A robot's cable harness climbs past the elbow, turns inward and dives into an opening in the elbow's casing. It must be held just before that turn.

The interfaces, from the midpoint of two M8 threads that stand 26 mm apart, one above the other, on an upright face:
- The harness, 58 mm thick, is to be tied 124 mm out from the face, 4 mm above the datum and 18 mm in front of it.
- From there it is only 48 mm thick, and bends forward and inward, up to 60 mm in front of the threads. It enters the casing below them, through an opening that reaches from 48 mm in front of the datum to 10 mm behind it, and from 30 to 142 mm below it. Nothing may rub it on the way.
- Its outer side should be shielded from knocks.
- The forearm's round flange, 250 mm across, stands from 48 to 95 mm in front of the datum. Its axis runs fore and aft, 39 mm below the datum and 110 mm inward of the face, so its rim stands 15 mm proud of the face. The bracket must clear it.

The elbow swings at over 100°/s, so the harness pulls in all directions. Coolant and chips fly about. 3,000 robots a year, one each.

The tie point is far from the screws, so this is a small crane: a foot on the face, an arm above the harness, and a guard hanging down outside it. I laser-cut it from one piece of 6 mm S235 and bend it twice. At this overhang of 165 mm, 6 mm is eight times as stiff as 3 mm.

The arm passes just over the harness. Two 9 mm holes, 24 mm apart, straddle the tie point, so a strap goes up through one and down through the other. The outer leg hangs 88 mm down and leaves about 12 mm beside the bundle. It tapers to a narrow end.

The blank is 122 mm wide, but the foot isn't: its front lower part is cut away on a slant, because the forearm's flange stands out there, and the harness bends past it on its way to the opening. What is left above the cut clears the flange by just under 2 mm. The bracket is painted.

The model, in build123d:

```python
"""Elbow cable bracket.

x = 0 is the upright face and -x points outward; y is up and z runs rearward from the front edge.
The brief's datum, midway between the two threads, is at (0, 264, 110).
"""

from typing import NamedTuple
from build123d import *

class Holes(NamedTuple):
    """Drilled, tapped or reamed holes; sink is a counterbore or spot face (diameter, height) above them."""
    name: str
    way: str
    level: float
    at: list
    d: float
    depth: float
    kind: str = "drilled"
    sink: tuple = ()
    fine: float = 0
    frame: Location = Location()

    @property
    def pitch(self):
        return self.fine or PITCH[self.d]


class Strip(NamedTuple):
    """Bent sheet: the corners of its middle line in x and y, its width along z; holes and cut corners are (leg, along it, z)."""
    line: list
    width: float
    holes: list
    cuts: list = ()
    thick: float = 3
    bend: float = 3


def grid(width, height, about=(0, 0)):
    return sorted({(about[0] + i * width / 2, about[1] + j * height / 2) for i in (-1, 1) for j in (-1, 1)})


PITCH = {4: 0.7, 5: 0.8, 6: 1, 8: 1.25, 10: 1.5, 12: 1.75, 16: 2, 20: 2.5}  # ISO 261, coarse
CLEAR = {4: 4.5, 5: 5.5, 6: 6.6, 8: 9, 10: 11, 12: 13.5, 16: 17.5, 20: 24}  # ISO 273
CHEEK_FACE = -108
ELBOW_BRACKET_AT, ELBOW_BRACKET_X = (-220, 264), -330  # its screws and its front edge
ELBOW_BRACKET_TAPS = Holes("cable bracket screws", "-Y", CHEEK_FACE - 2, grid(0, 26, ELBOW_BRACKET_AT), 8, 14, "tapped")
ELBOW_BRACKET = Strip([(-3, 238), (-3, 314), (-168, 298), (-168, 210)], 122, [(0, z - 238, x - ELBOW_BRACKET_X) for x, z in ELBOW_BRACKET_TAPS.at] + [(1, 108, 92), (1, 132, 92)],
                      [[(2, 18, 122), (2, 88, 122), (2, 88, 24), (2, 18, 100)], [(2, 18, 0), (2, 88, 0), (2, 88, 16)], [(0, 0, 0), (0, 50, 0), (0, 50, 72), (0, 0, 96)]],
                      thick=6, bend=6)
CUT = Mode.SUBTRACT


def corners(points):
    """A sketch of a polygon; a third number rounds that corner."""
    with BuildSketch() as sketch:
        Polygon(*[p[:2] for p in points], align=None)
        for a, b, *radius in points:
            if radius:
                fillet(sketch.vertices().sort_by_distance((a, b, 0))[0], radius[0])
    return sketch.sketch


def discs(places, d):
    with BuildSketch() as sketch:
        with Locations(*places):
            Circle(d / 2)
    return sketch.sketch


def leg_plane(strip, leg):
    """The middle plane of one leg of a bent strip: x along the leg, y across the strip."""
    start, way = Vector(strip.line[leg]), (Vector(strip.line[leg + 1]) - Vector(strip.line[leg])).normalized()
    return Plane(start, x_dir=way, z_dir=way.cross(Vector(0, 0, 1)))


strip = ELBOW_BRACKET

with BuildPart() as part:
    with BuildSketch():
        with BuildLine():
            FilletPolyline(*strip.line, radius=strip.bend + strip.thick / 2)
        trace(line_width=strip.thick)
    extrude(amount=strip.width, dir=(0, 0, 1))
    for leg, along, z, *d in strip.holes:
        extrude(leg_plane(strip, leg) * discs([(along, z)], d[0] if d else CLEAR[8]), amount=strip.thick, both=True, mode=CUT)
    for cut in strip.cuts:
        extrude(leg_plane(strip, cut[0][0]) * corners([p[1:] for p in cut]), amount=strip.thick, both=True, mode=CUT)

result = part.part
```
